A thumb press behind a pipette's handle must drive a sleeve 6.5 mm down to release the tip, with 45 N at worst. Heights (mm) are from the sleeve's top at rest, offsets backward from the pipette's axis.

- **Handle:** its shoulder is at 96. Down to 76.5 runs a D-shaped channel, radius 7.6 about offset 11, flat at 11.6. A ledge there narrows it to radius 6.65 and must end the travel. The lower rim is at -8.5.
- **Core's foot:** from 2.5 to 4.5, with a Ø6 guide hole at offset 14.1, flats 4.7 apart.
- **Spring:** on the foot round that hole, Ø6 inside, 28 long; it returns the part with 2.3 to 4.4 N.
- **Sleeve:** solid from 11.6 to 13.4. Behind, a 3 mm thick lug has a 2.9 × 4.6 hole at 14.9.

The part also lifts the sleeve, frees it by hand when pressed, and stays captive without it. Ethanol wiping; 30,000 yearly.

Button, pusher and catch are one acetal moulding, because the catch has to spring repeatedly.

**Stop:** a D-shaped stem of radius 7.4 mm ends at 83 mm, so it lands on the ledge after 6.5 mm. The blade below, radius 6.2, passes the ledge. It is an open channel with 1.6 mm walls, moulded by pulling across its length.

**Push:** a Ø5.7 leg runs inside the spring. Its front end stands on the sleeve's solid edge: 45 N over about 4 mm² is 11 MPa. The barbs carry none of this.

**Catch:** two prongs, 1.3 mm thick, pass through the lug. Their barbs are 5.5 mm across, which catches 0.45 mm a side. Bending them free over 12.2 mm strains them by 1.5 × 1.3 × 0.45 / 12.2² = 0.6 %. With the sleeve off, the same barbs catch under the core's foot.

**Release:** the prongs reach 8 mm down. At rest they are hidden in the handle; with the button pressed they stand 6 mm below its rim, where fingers can pinch them.

The model, in FreeCAD:

```python
"""Ejector pusher."""

import FreeCAD as App
import Part
from FreeCAD import Vector
from math import hypot, radians, sqrt, tan

draft = 0.5
slope = tan(radians(draft))
eject = 6.5
handle_z = 129
core_z = 140
back_x = 11
partition_h = 85
web = 1.6
flange_t = 2.5
pusher_z = core_z - flange_t
button_h, blade_h = 103.5, handle_z + partition_h + eject - pusher_z
button_x, button_w, button_t, button_slope, nose_r, stem_r, pusher_x = 28.6, 16, 7, 9, 6.5, 7.4, 11.8
leg_x, leg_d, leg_l, blade_r = 14.1, 5.7, 32.5, 6.2
fork_x, fork_t, fork_w, fork_l, fork_root, fork_slit, fork_barb, fork_play = 14.9, 2.6, 4.4, 8, 9, 1.8, 0.55, 0.2
lug_t = 3


def prism(points, along):
    """Closed polygon extruded along a vector."""
    return Part.Face(Part.makePolygon(points + points[:1])).extrude(along)


def half_round(radius, flat_x, z):
    """D section of the pusher and of its channel."""
    y = sqrt(radius**2 - (flat_x - back_x)**2)
    start, end = Vector(flat_x, -y, z), Vector(flat_x, y, z)
    arc = Part.Arc(start, Vector(back_x + radius, 0, z), end).toShape()
    return Part.Face(Part.Wire([arc, Part.makeLine(end, start)]))


def leg_section():
    """The pusher's leg: round for its spring, with flats from which the barbs stand out."""
    disc = Part.Face(Part.Wire([Part.makeCircle(leg_d / 2, Vector(leg_x, 0, 0))]))
    flats = Part.makePlane(2 * leg_d, fork_w, Vector(pusher_x, -fork_w / 2, 0))
    return disc.common(flats).Faces[0]


def slot(low, high):
    """Round-ended slot through the leg, upright between two heights."""
    x, r = leg_x - leg_d, fork_slit / 2
    a, b = Vector(x, -r, low + r), Vector(x, -r, high - r)
    c, d = Vector(x, r, high - r), Vector(x, r, low + r)
    wire = Part.Wire([
        Part.makeLine(a, b),
        Part.Arc(b, Vector(x, 0, high), c).toShape(),
        Part.makeLine(c, d),
        Part.Arc(d, Vector(x, 0, low), a).toShape(),
    ])
    return Part.Face(wire).extrude(Vector(2 * leg_d, 0, 0))


barb_z, half, front, back = -lug_t - fork_play, fork_w / 2, fork_x - fork_t / 2, fork_x + fork_t / 2

# Fork: with the button held down its ends stand below the handle, and are pinched to free the sleeve
side = [(half - 0.25, -fork_l), (half + fork_barb, barb_z - 2), (half + fork_barb, barb_z), (half, barb_z), (half, 0)]
outline = side + [(-y, z) for y, z in reversed(side)]
fork = prism([Vector(front, y, z) for y, z in outline], Vector(fork_t, 0, 0))
# lead-in
outline = [(front, 0), (front, 1.5 - fork_l), (leg_x, -fork_l), (back - 0.7, -fork_l), (back, 1.5 - fork_l), (back, 0)]
fork = fork.common(prism([Vector(x, -fork_w, z) for x, z in outline], Vector(0, 2 * fork_w, 0)))
# it passes through the spring
fork = fork.common(Part.makeCylinder(leg_d / 2 + 0.1, 2 * fork_l, Vector(leg_x, 0, -fork_l))).removeSplitter()

# Button
x, y = button_x - nose_r + 0.9, nose_r - 0.06
centre_x = x + y * (y - button_w / 2) / (x - pusher_x)  # the nose is tangent to the sides
tip = Vector(centre_x + hypot(x - centre_x, y), 0, button_h)
a, b = Vector(pusher_x, button_w / 2, button_h), Vector(x, y, button_h)
c, d = Vector(x, -y, button_h), Vector(pusher_x, -button_w / 2, button_h)
wire = Part.Wire([Part.makeLine(a, b), Part.Arc(b, tip, c).toShape(), Part.makeLine(c, d), Part.makeLine(d, a)])
button = Part.Face(wire).extrude(Vector(0, 0, button_t + 1))
length = button_x + 1 - pusher_x
button = button.common(prism([
    Vector(pusher_x, -button_w, button_h + 0.01),
    Vector(pusher_x + length, -button_w, button_h + 0.01 + 1.2 * slope * length),
    Vector(pusher_x + length, -button_w, button_h + button_t - tan(radians(button_slope)) * length),
    Vector(pusher_x, -button_w, button_h + button_t),
], Vector(0, 2 * button_w, 0))).removeSplitter()
rim = [e for e in button.Edges if e.CenterOfMass.x > pusher_x + 1 and e.Length > button_t]
button = button.makeFillet(2, [e for e in rim if e.CenterOfMass.z > button_h + 1])
button = button.makeFillet(1, [e for e in button.Edges if e.CenterOfMass.x > pusher_x + 1 and e.CenterOfMass.z < button_h + 0.5])

# Stem, rounded where it meets the button
stem = half_round(stem_r, pusher_x, blade_h).extrude(Vector(0, 0, button_h - blade_h + 1.4))
pusher = button.fuse(stem).removeSplitter()
corner = Part.Vertex(back_x + stem_r, 0, button_h)
pusher = pusher.makeFillet(0.8, [min(pusher.Edges, key=lambda e: e.distToShape(corner)[0])])

# Blade, leg and fork
blade = half_round(blade_r, pusher_x, leg_l).extrude(Vector(0, 0, blade_h - leg_l))
pusher = pusher.fuse(blade).removeSplitter()
hollow = half_round(blade_r - web, pusher_x, leg_l).extrude(Vector(0, 0, blade_h - leg_l + 2))
hollow = hollow.common(prism([
    Vector(pusher_x, -blade_r, leg_l + 2),
    Vector(pusher_x + blade_r, -blade_r, leg_l + 2 + 0.1 * blade_r),
    Vector(pusher_x + blade_r, -blade_r, blade_h + 2),
    Vector(pusher_x, -blade_r, blade_h + 2),
], Vector(0, 2 * blade_r, 0)))
pusher = pusher.cut(hollow)
pusher = pusher.cut(half_round(stem_r - web, pusher_x, blade_h + 2).extrude(Vector(0, 0, button_h - blade_h)))
sections = []
for x, width, height in ((pusher_x, button_w - 4, 3.2), (button_x - 3.5, button_w - 9, 1.3)):
    z = button_h + 1.7 + (x - pusher_x) * 0.02
    sections.append(Part.makePolygon([
        Vector(x, -width / 2, z),
        Vector(x, width / 2, z),
        Vector(x, width / 2, z + height),
        Vector(x, -width / 2, z + height),
        Vector(x, -width / 2, z),
    ]))
pusher = pusher.cut(Part.makeLoft(sections, True, True))
leg = leg_section().extrude(Vector(0, 0, leg_l))  # in front of the fork its end stands on the sleeve's wall
pusher = pusher.fuse(leg).removeSplitter()
pusher = pusher.fuse(fork).removeSplitter()

# the fork's slit, wider at its ends, and two slots that core the leg
pusher = pusher.cut(slot(-fork_root, fork_root))
outline = [(-fork_slit / 2, barb_z), (-fork_slit / 2 - 0.25, -fork_l), (fork_slit / 2 + 0.25, -fork_l), (fork_slit / 2, barb_z)]
pusher = pusher.cut(prism([Vector(leg_x - leg_d, y, z) for y, z in outline], Vector(2 * leg_d, 0, 0)))
pitch = (leg_l - fork_root) / 2
for i in (-0.5, 0.5):
    z = (fork_root + leg_l) / 2 + 0.75 + i * pitch
    pusher = pusher.cut(slot(z - (pitch - 2.5) / 2, z + (pitch - 2.5) / 2))

result = pusher.removeSplitter()
Part.show(result)
```
